A removable tank stands on a sprayer's base. Air and mist pass between them, and must not leak out at the joint.

From the centre of the joint, forward positive:
- The two flat plastic faces are 4 mm apart when the tank is seated.
- Inside the seal must lie the tank's mist chamber (92 mm to each side, back to −137 mm) and the base's pool (forward to 130 mm).
- Outside it lie the sockets for the tank's feet, from 108 mm to each side. The flat face ends 156 mm ahead and behind.
- Nothing clamps the tank. The seal must close fully under 30 N, which is less than the empty tank weighs with its fittings.
- It is pressed and released at every cleaning, and meets disinfectant mist.
- Yearly need: 200.

With only 30 N to close it, the seal has to be very soft. I choose EPDM foam 6 mm thick, squeezed by a third to the 4 mm gap, where it pushes back with about 2.5 kPa.

The ring is 212 × 302 mm outside and 188 × 278 mm inside, so 12 mm wide. That fits between chamber and foot sockets with 2 mm to spare on each side. Its area is about 11,300 mm², and 11,300 × 0.0025 = 28 N, just inside the limit. A clearly wider ring or firmer foam would exceed it.

The corners are rounded, 30 mm outside and 18 mm inside, which keeps the width even all round. The ring is cut in one piece on a steel-rule die, so it has no joint to leak.

So soft a ring doesn't keep its shape. Lying loose when the tank is off, a side that bows out by more than 2 mm hangs over a foot socket, where the tank's foot can drag it in and hold the joint open. So I order the foam with a thin self-adhesive back, of a grade that sticks to polyethylene, and the ring is stuck to the base's clean, dry face, with an even gap to the foot sockets. The adhesive is 0.05 mm thick. It squeezes the foam by 2.05 mm instead of 2, which raises the 28 N to about 29 N, still inside the limit.

The model, in CadQuery:

```python
"""Tank gasket."""

import cadquery as cq

GASKET_OUTSIDE = (212, 302, 30)
GASKET_INSIDE = (188, 278, 18)
GASKET_T = 6  # soft EPDM foam, 2.5 kPa at a third: the empty tank's weight closes it


def rounded_plate(width, height, r):
    return cq.Workplane("XY").rect(width, height).extrude(GASKET_T).edges("|Z").fillet(r)


# its underside is self-adhesive, and is stuck to the base
gasket = rounded_plate(*GASKET_OUTSIDE).cut(rounded_plate(*GASKET_INSIDE))

result = gasket
```
